A hollow rod carries air down to a vacuum gripper and slides in a fixed sleeve. At its rear end two hoses must meet, one from the supply and one to the next gripper, leaving at right angles to the rod in opposite directions.

- Rod end: M5 thread, 8 mm deep, in a 6.94 mm round end.
- Each hose fitting: M5 stud, entering 5.5 mm, with a 9 mm washer under it that must seal.
- Sleeve: rear face 10.6 mm outside, 7.2 mm inside, flush with the rod's end when extended. This part lands on it and stops the return, carrying up to 6 N.
- It must be possible to tighten and undo it with a spanner.
- Room behind the rod: 20 mm.
- Quantity 2,000 a year; vacuum to 0.9 bar.

Hexagon bar gives flat faces for the hose fittings and, while these are out, for the spanner, so the block is turned from 12 mm brass hexagon and nickel plated.

It is 10 mm high, enough for the height of a 9 mm washer. The flats are only 6.9 mm wide, so the washer overhangs them sideways and seals on the ring of about 1 mm round the M5 hole. One M5 hole goes straight through from flat to flat at mid-height and serves both fittings. A 2.2 mm bore leads from it down through the stud.

The stud is M5 and 6.5 mm long, within the rod's 8 mm of thread. A 1.5 mm neck, 4 mm across, lets the block's face close on the rod's end. Medium-strength thread locker seals the stud's thread against the vacuum and keeps the hoses from turning it loose; a spanner still undoes it. The neck is the weakest section: π/4 × (4² - 2.2²) = 8.8 mm², or 0.7 MPa at 6 N.

The same face overhangs the rod and covers the sleeve's 7.2 mm opening, so the block is the return stop without another part.

CAD program (build123d, mm):

```python
"""Tee block. Its stud screws into the rod's rear end; z = 0 is the face that closes on that end, and z points to the rear."""

import math
from build123d import *

ROD_AF = 12
M5 = 5
M5_NECK = 4
STUD_L, STUD_NECK_L, STUD_LEAD = 6.5, 1.5, 0.5
BLOCK_L = 10
BARB_BORE_D = 2.2
HEX_BEVEL = 30


def corner(across_flats):
    """The radius of a hexagon's corners."""
    return across_flats / math.sqrt(3)


def half_section(points):
    """A closed outline of (radius, z), to be revolved about z."""
    with BuildSketch(Plane.XZ) as section:
        with BuildLine():
            Polyline(*points, close=True)
        make_face()
    return section.sketch


def hexagon(across_flats, z):
    """A hexagon at height z, with two of its flats facing y."""
    with BuildSketch(Plane.XY.offset(z)) as section:
        RegularPolygon(across_flats / 2, 6, major_radius=False)
    return section.sketch


def hex_outline(across_flats, z0, z1, bevel=HEX_BEVEL):
    """(radius, z) over a hexagon whose corners are bevelled at both ends."""
    face, tip = across_flats / 2 - 0.1, corner(across_flats) + 0.1
    drop = (tip - face) * math.tan(math.radians(bevel))
    return [(face, z0), (tip, z0 + drop), (tip, z1 - drop), (face, z1)]


def stud_outline(d, neck_d):
    """(radius, z) of a threaded stud, from its tip to the shoulder."""
    return [(d / 2 - STUD_LEAD, -STUD_L), (d / 2, STUD_LEAD - STUD_L), (d / 2, -STUD_NECK_L), (neck_d / 2, -STUD_NECK_L), (neck_d / 2, 0)]


bore_end = BLOCK_L / 2
with BuildPart() as block:
    revolve(half_section([(BARB_BORE_D / 2, -STUD_L), *stud_outline(M5, M5_NECK), *hex_outline(ROD_AF, 0, BLOCK_L), (0, BLOCK_L), (0, bore_end), (BARB_BORE_D / 2, bore_end)]), axis=Axis.Z)
    extrude(hexagon(ROD_AF, -STUD_L), amount=STUD_L + BLOCK_L, mode=Mode.INTERSECT)
    with Locations(Plane.XZ * Pos(0, BLOCK_L / 2)):
        Hole(M5 / 2)  # M5 ports

result = block.part
```
